In each hollow brass arm of a spot welder, water must enter at one side port, run to the arm's tail round a thin tube, and come back through that tube to a second port nearer the nose. Measured from the arm's nose, the bore is 15 mm up to 115 mm and 14 mm beyond; the ports have 9 mm drillings centred at 98 and 122 mm, and a cross hole ends at 40 mm. The piece to design shuts off the nose, links the front port to the 8 mm tube and holds the tube's end. Flow is 4 l/min at up to 4 bar, the joints will be soldered, and 400 pieces a year are needed.

Two lands and a waist do the whole job in one turned piece. Brass C360 turns well and takes solder like the arm round it.

The piece is 39 mm long and 14.9 mm in diameter, which leaves 0.05 mm all round for solder. Its rear end stands at 115 mm, short of the rear port, whose drilling starts at 117.5 mm. The front land, 14 mm long, closes the nose. The 15 mm waist is turned down to 11 mm and lies from 90 to 105 mm, so the whole front port opens into it.

A 5 mm cross hole joins this ring to a 6 mm axial hole. There the water runs at 67 cm³/s / 28 mm² = 2.4 m/s. The rear land, 10 mm long, holds the tube in an 8.1 mm seat and separates inflow from return.

The model, in CadQuery:

```python
"""Water divider. z runs toward the arm's tail from the piece's front end, which stands 76 mm from the arm's nose."""

import cadquery as cq

NOSE = 16
ARM_NIPPLES = (NOSE + 82, NOSE + 106)
DIVIDER_D, DIVIDER_L, DIVIDER_END = 15, 39, 115
ARM_TUBE_D = 8
TUBE_SEAT = 10
SOLDER_GAP = 0.1
POINT = 0.3  # length of a 118 degree drill point, in diameters

PLUG_R = (DIVIDER_D - SOLDER_GAP) / 2
DIVIDER_LEAD = 0.4
DIVIDER_WAIST = (11, 14, 15)  # root diameter, start, width
BORE_D, BORE_DEPTH = 6, 20
CROSS_HOLE_D = 5
CROSS_HOLE_Z = ARM_NIPPLES[0] - DIVIDER_END + DIVIDER_L

root, start, width = DIVIDER_WAIST

body = (
    cq.Workplane("XY")
    .circle(PLUG_R)
    .extrude(DIVIDER_L)
    .faces("<Z or >Z")
    .chamfer(DIVIDER_LEAD)
)

waist = (
    cq.Workplane("XY", origin=(0, 0, start))
    .circle(DIVIDER_D / 2 + 1)
    .circle(root / 2)
    .extrude(width)
)

# Water bore with its drill point, widened at the tail end to seat the tube
seat_r = (ARM_TUBE_D + SOLDER_GAP) / 2
bore = (
    cq.Workplane("XZ")
    .polyline([
        (0, DIVIDER_L),
        (seat_r, DIVIDER_L),
        (seat_r, DIVIDER_L - TUBE_SEAT),
        (BORE_D / 2, DIVIDER_L - TUBE_SEAT),
        (BORE_D / 2, DIVIDER_L - BORE_DEPTH),
        (0, DIVIDER_L - BORE_DEPTH - POINT * BORE_D),
    ])
    .close()
    .revolve(360, (0, 0, 0), (0, 1, 0))
)

cross_hole = (
    cq.Workplane("YZ", origin=(0, 0, CROSS_HOLE_Z))
    .circle(CROSS_HOLE_D / 2)
    .extrude(DIVIDER_D / 2, both=True)
)

result = body.cut(waist).cut(bore).cut(cross_hole)
```
